Job: contain the liquid in a miniature solenoid valve, guide its moving armature and keep the coil outside dry.

Distances run from the flange of the seat holder, against which one end of this part rests.

- The holder's Ø1.99 mm spigot enters that end by 2 mm.
- A fixed magnetic core enters the other end, also on a Ø1.99 mm spigot. Its Ø2.3 mm shoulder sits 11.7 mm from the datum. Leave at least 0.25 mm before it, for setting the core and for the joint.
- Both ends are joined permanently and leak-tight.
- The Ø1.96 mm armature slides 0.07 mm between them, with about 0.04 mm of play on diameter.
- Surrounding parts have bores of 2.45 mm.
- Magnetic flux must cross the wall to the armature, but must not run along it past the working gap.
- Isopropanol flux with weak acids, up to 8 bar; 3,000 a year.

Flux must not run along the wall, and the ends need tight welds, so the tube is 316L: non-magnetic, weldable and resistant to the liquid.

The bore is 2.0 mm H7, finished to Ra 0.4, which gives the armature its 0.04 mm of play and takes both spigots without stretching. The outside is 2.3 mm, leaving 0.075 mm a side in the surrounding bores. The 0.15 mm wall keeps the magnetic gap short, and strength does not ask for more: 8 bar gives 0.8 × 1.0 / 0.15 = 5.3 MPa.

Reaming so thin a wall would distort it. The bore is therefore reamed while the tube is thick, and the outside is centreless ground afterwards.

At 11.4 mm long it stops 0.3 mm short of the core's shoulder, room for setting and for the weld bead. Chamfers of 0.05 mm at both mouths lead the spigots in.

The part in build123d (millimetres):

```python
"""Guide tube. The non-magnetic pressure wall."""

from build123d import *

GUIDE_D, GUIDE_BORE, GUIDE_L, GUIDE_EDGE = 2.3, 2, 11.4, 0.05
UP = (Align.CENTER, Align.CENTER, Align.MIN)


def rims(part, d, *heights):
    """The round edges of diameter d at these heights."""
    return [edge for edge in part.edges().filter_by(GeomType.CIRCLE)
            if abs(edge.radius - d / 2) < 1e-4 and any(abs(edge.arc_center.Z - z) < 1e-4 for z in heights)]


with BuildPart() as tube:
    Cylinder(GUIDE_D / 2, GUIDE_L, align=UP)
    Hole(GUIDE_BORE / 2)
    chamfer(rims(tube, GUIDE_BORE, 0, GUIDE_L), GUIDE_EDGE)

result = tube.part
```
